- Covers the plugs of a servo motor's cable, stores the spare length of its cores, and carries the cable's barrel, through which the cable's shield is earthed. 40,000 a year; IP64.
- Datum: underside z = 0 at the middle of the block; the cable leaves toward -x.
- Pad below: room for 30 × 30 mm, and 25 mm of height. M3 screws, 22 mm long, at (11, -11) and (-11, 11), with 4 mm to go into the pad. Their heads must not stand proud.
- A rubber gasket 1.25 mm thick lies between, with 5.6 mm holes round the screws; it should be pressed to 1 mm.
- Plugs rise up to 4 mm into the block from below. Cores have 40 mm of spare length.
- Barrel: axis at z = 10, M16 x 1 nose 6.5 mm long, shoulder 20 across on the block. Behind the shoulder is a 2 mm relief, 14.2 across, with an O-ring of 1.5 mm cord.

At this number a die casting in A380 pays, and its metal carries the earth. It is a hollow cap, 29 mm square and 21.5 high, open below, with 2.2 mm walls so that most of the inside is left for the folded cores.

Only the rear wall is thicker, 5.5 mm, because it takes the barrel. The first 2 mm are bored to 16.6 for the O-ring: (16.6 - 14.2) / 2 = 1.2 mm, which presses the 1.5 mm cord by 20%. About 3.5 mm of thread remains. That face, with its bore and thread, is all that is machined.

The screws sit in notches at two opposite corners, on seats 17 mm up: 17 + 1 + 4 = 22 mm, the screw's length. The heads lie below the top.

Round each screw a collar stands 1 mm below the underside. It meets the pad metal to metal and sets the gasket's squeeze.

The part in FreeCAD (millimetres):

```python
"""Outlet block."""

import math
import FreeCAD as App
import Part
from FreeCAD import Vector

DRAFT_OUT, DRAFT_IN, DRAFT_PIN = 0.7, 1.3, 2
STOCK = 0.8
M3_CLEAR = 3.4
HOLE_CHAMFER = 0.3
BLOCK, BLOCK_H, BLOCK_R, BLOCK_GAP = 29, 21.5, 3, 1
BLOCK_WALL, BLOCK_REAR_WALL, BLOCK_THREAD_L = 2.2, 5.5, 9.5
BLOCK_SCREWS = [(11, -11), (-11, 11)]
BLOCK_SEAT, BLOCK_NOTCH_R = 17, 3.4
STOP_D = 5.6
BARREL_Z = 10
THREAD_D = 16
BARREL_RELIEF = (14.2, 2)
BARREL_SEAL_D = 16.6
X, Z = Vector(1, 0, 0), Vector(0, 0, 1)


def tan(angle):
    return math.tan(math.radians(angle))


def directions(corners, i):
    """Unit vectors along the sides into and out of corner i."""
    before, here, after = [Vector(c[0], c[1], 0) for c in (corners[i - 1], corners[i], corners[(i + 1) % len(corners)])]
    return (here - before).normalize(), (after - here).normalize()


def rounded(corners, z=0):
    """A wire through corners (x, y, radius)."""
    ends, arcs = [], []
    for i, (x, y, r) in enumerate(corners):
        p = Vector(x, y, z)
        if not r:
            ends.append((p, p))
            arcs.append(None)
            continue
        u, v = directions(corners, i)
        half_angle = (u * -1).getAngle(v) / 2
        length = r / math.tan(half_angle)
        start, end = p - u * length, p + v * length
        middle = p + (v - u).normalize() * (r / math.sin(half_angle) - r)
        ends.append((start, end))
        arcs.append(Part.Arc(start, middle, end).toShape())
    edges = []
    for i, arc in enumerate(arcs):
        if arc:
            edges.append(arc)
        edges.append(Part.LineSegment(ends[i][1], ends[(i + 1) % len(ends)][0]).toShape())
    return Part.Wire(edges)


def inset(corners, distance):
    """Counterclockwise corners, with every side moved inwards."""
    moved = []
    for i, (x, y, r) in enumerate(corners):
        u, v = directions(corners, i)
        nu, nv = Vector(-u.y, u.x, 0), Vector(-v.y, v.x, 0)
        shift = (nu + nv) * (distance / (1 + nu.dot(nv)))
        if r:
            r += -distance if u.cross(v).z > 0 else distance
        moved.append((x + shift.x, y + shift.y, r))
    return moved


def drafted(corners, z, height, angle):
    """A prism that narrows from z to z + height."""
    far = inset(corners, abs(height) * tan(angle))
    return Part.makeLoft([rounded(corners, z), rounded(far, z + height)], True, True)


def edges_at(shape, z):
    return [e for e in shape.Edges if abs(e.CenterOfMass.z - z) < 1e-4]


def block_room():
    side, rear, boss = BLOCK / 2 - BLOCK_WALL, BLOCK / 2 - BLOCK_REAR_WALL, BLOCK_SCREWS[0][0] - BLOCK_NOTCH_R - 1.6
    return [(-rear, -side, 1.5), (boss, -side, 1.5), (boss, -boss, 3), (side, -boss, 1.5), (side, side, 1.5), (-boss, side, 1.5), (-boss, boss, 1), (-rear, boss, 1.5)]


def block_casting():
    """An outlet block with its rear face cut flat: z = 0 on its gasket, x along the shaft."""
    half, reach = BLOCK / 2, BLOCK_SCREWS[0][0] - BLOCK_NOTCH_R
    brow = half - BLOCK_H * tan(DRAFT_OUT)
    rear = half + STOCK
    casting = drafted([(-rear, -half, 0), (half, -half, BLOCK_R), (half, half, BLOCK_R), (-rear, half, 0)], 0, BLOCK_H, DRAFT_OUT)
    casting = casting.makeFillet(0.5, [e for e in edges_at(casting, BLOCK_H) if e.CenterOfMass.x > -half])
    casting = casting.cut(Part.makeBox(BLOCK, 2 * BLOCK, 2 * BLOCK, Vector(-half - BLOCK, -BLOCK, -BLOCK)))

    # the front top edge is rounded like the upright ones
    round_off = [(0, BLOCK_H + 0.1, 0), (brow + 0.1, BLOCK_H + 0.1, BLOCK_R + 1), (brow + 0.3, BLOCK_H / 2, 0), (BLOCK, BLOCK_H / 2, 0), (BLOCK, BLOCK, 0), (0, BLOCK, 0)]
    profile = Part.Face(rounded(round_off)).rotated(Vector(0, 0, 0), X, 90).translated(Vector(0, BLOCK, 0))
    casting = casting.cut(profile.extrude(Vector(0, -2 * BLOCK, 0)))

    room_h = BLOCK_H - BLOCK_WALL
    room = drafted(block_room(), 0, room_h, DRAFT_IN)
    casting = casting.cut(room.makeFillet(0.8, edges_at(room, room_h)))

    # the screw heads are sunk into two opposite corners
    notch = drafted([(reach, -reach, BLOCK_NOTCH_R), (reach, -BLOCK, 0), (BLOCK, -BLOCK, 0), (BLOCK, -reach, 0)], BLOCK_H, BLOCK_SEAT - BLOCK_H, DRAFT_PIN)
    for turn in (0, 180):
        casting = casting.cut(notch.rotated(Vector(0, 0, 0), Z, turn))

    for x, y in BLOCK_SCREWS:
        foot = Vector(x, y, -BLOCK_GAP)
        casting = casting.fuse(Part.makeCone(STOP_D / 2 - BLOCK_GAP * tan(3), STOP_D / 2, BLOCK_GAP, foot))
        hole_l = BLOCK_SEAT + BLOCK_GAP
        casting = casting.cut(Part.makeCone(M3_CLEAR / 2 + hole_l * tan(DRAFT_OUT), M3_CLEAR / 2, hole_l, foot))
    return casting


rear_centre = Vector(-BLOCK / 2, 0, BARREL_Z)
block = block_casting()
block = block.cut(Part.makeCylinder(THREAD_D / 2, BLOCK_THREAD_L, rear_centre, X))
block = block.cut(Part.makeCylinder(BARREL_SEAL_D / 2, BARREL_RELIEF[1], rear_centre, X))
block = block.cut(Part.makeCone(BARREL_SEAL_D / 2 + HOLE_CHAMFER, BARREL_SEAL_D / 2, HOLE_CHAMFER, rear_centre, X))

result = block.removeSplitter()
Part.show(result)
```
